We need the spring contact that grips one pin of a plug in a C13 outlet and passes up to 10 A to a copper strip. Take the pin's axis as datum, with z = 0 where the contact stands on a nylon plate.

The pin is 4 mm wide (x) and 2 mm thick (y). It comes from above and stops at z = 10.5, or 7.5 for earth. The pocket is 5.4 mm wide, runs from x = 3.95 to about -2 and goes up to z = 21. From there to x = -4.7 it narrows to a guide, 4.4 mm wide at z = 6.5. A ledge at z = 6.6 on that side stops the contact when a plug is pulled. A fin 0.76 mm thick stands at the other end, above z = 14.5.

The plate is 2.5 mm thick, with a 5.4 x 1.0 mm passage at y = 1.8. The strip, 0.8 mm thick, lies 5.5 mm below the plate and has 4.0 x 1.3 mm slots for soldering. Three contacts together must release a plug at 10 to 50 N. Yearly need: 900,000.

Spring-temper phosphor bronze, 0.6 mm thick, gives grip and solders well once tinned. At 900,000 a year it is stamped and formed in a progressive die, with bend radii of 1.2 mm, twice the thickness.

The foot is a channel 4.2 mm wide and 6.5 mm tall. It fits the guide and stops under the ledge. Two leaves, 5.6 mm wide, rise from it and lean in by 8.5° to a gap of 0.72 mm, so the pin spreads each by 0.64 mm. The knees are coined, because they set this gap. I estimate 10 N a leaf, to be tested. Six leaves at a friction of 0.2 to 0.45 then hold a plug with 12 to 27 N. The tips flare by 32° to catch the pin, and to pass over the fin when the contact is loaded.

The tail is 4.8 mm wide and steps down to a 3 mm tip. The tip enters the strip's slot, and the shoulders carry the strip at its height.

The model, in CadQuery:

```python
"""Contact. The pin comes in along z; the channel stands on z = 0, and the tail hangs below."""

import math

import cadquery as cq

LEAF_T, LEAF_R, LEAF_W = 0.6, 1.2, 5.6
LEAF_END, LEAF_FILLET = 3.8, 1  # the leaves reach past the pin on the open side
CHANNEL_W, CHANNEL_L, CHANNEL_WALL = 4.2, 6.5, 6.7
LEAF_ROOT, LEAF_L, LEAF_ANGLE = 8, 7.5, 8.5
FLARE_L, FLARE_ANGLE = 1.2, 32
TAIL_W, TAIL_L, TAIL_Y = 4.8, 8, (CHANNEL_W - LEAF_T) / 2  # its shoulders hold the copper strip 5.5 off the nylon plate
TIP_W, TIP_L, TIP_CHAMFER = 3, 2.4, 0.5
SPINE_X = LEAF_END - CHANNEL_WALL - LEAF_R - LEAF_T


def polar(start, length, angle):
    """Point at a distance and an angle from start."""
    a = math.radians(angle)
    return (start[0] + length * math.cos(a), start[1] + length * math.sin(a))


def channel(width, height, thickness, radius, length):
    """Folded U with its spine on x = 0, open towards +x."""
    centered = (False, True, False)
    inside = (
        cq.Workplane("XY", origin=(thickness, 0, 0))
        .box(height, width - 2 * thickness, length, centered=centered)
        .edges("|Z and <X")
        .fillet(radius)
    )
    return (
        cq.Workplane("XY")
        .box(height, width, length, centered=centered)
        .edges("|Z and <X")
        .fillet(radius + thickness)
        .cut(inside)
    )


middle = LEAF_R + LEAF_T / 2
outer = LEAF_R + LEAF_T

# centres of the two bends
knee = (TAIL_Y - middle, LEAF_ROOT)
nose = polar(polar(polar(knee, middle, LEAF_ANGLE), LEAF_L, 90 + LEAF_ANGLE), middle, LEAF_ANGLE)
nose_start, nose_end = 180 + LEAF_ANGLE, 180 - FLARE_ANGLE
nose_mid = (nose_start + nose_end) / 2

leaf = (
    cq.Workplane("YZ", origin=(LEAF_END, 0, 0))
    .moveTo(TAIL_Y - LEAF_T / 2, 0)
    .lineTo(TAIL_Y - LEAF_T / 2, LEAF_ROOT)
    .threePointArc(polar(knee, LEAF_R, LEAF_ANGLE / 2), polar(knee, LEAF_R, LEAF_ANGLE))
    .lineTo(*polar(nose, outer, nose_start))
    .threePointArc(polar(nose, outer, nose_mid), polar(nose, outer, nose_end))
    .lineTo(*polar(polar(nose, outer, nose_end), FLARE_L, 90 - FLARE_ANGLE))
    .lineTo(*polar(polar(nose, LEAF_R, nose_end), FLARE_L, 90 - FLARE_ANGLE))
    .lineTo(*polar(nose, LEAF_R, nose_end))
    .threePointArc(polar(nose, LEAF_R, nose_mid), polar(nose, LEAF_R, nose_start))
    .lineTo(*polar(knee, outer, LEAF_ANGLE))
    .threePointArc(polar(knee, outer, LEAF_ANGLE / 2), (TAIL_Y + LEAF_T / 2, LEAF_ROOT))
    .lineTo(TAIL_Y + LEAF_T / 2, 0)
    .close()
    .extrude(-LEAF_W)
)

contact = (
    channel(CHANNEL_W, LEAF_END - SPINE_X, LEAF_T, LEAF_R, CHANNEL_L)
    .translate((SPINE_X, 0, 0))
    .union(leaf)
    .union(leaf.mirror("XZ"))
)

# inner corners between the leaves and the top of the channel
corner_x = LEAF_END - LEAF_W
contact = (
    contact.edges("|Y")
    .edges(
        cq.selectors.BoxSelector(
            (corner_x - 0.1, -CHANNEL_W, CHANNEL_L - 0.1),
            (corner_x + 0.1, CHANNEL_W, CHANNEL_L + 0.1),
        )
    )
    .fillet(LEAF_FILLET)
)

tail = cq.Workplane("XY", origin=(0, TAIL_Y, -TAIL_L)).box(
    TAIL_W, LEAF_T, TAIL_L, centered=(True, True, False)
)
tip = (
    cq.Workplane("XY", origin=(0, TAIL_Y, -TAIL_L - TIP_L))
    .box(TIP_W, LEAF_T, TIP_L, centered=(True, True, False))
    .edges("|Y and <Z")
    .chamfer(TIP_CHAMFER)
)

result = contact.union(tail.union(tip))
```
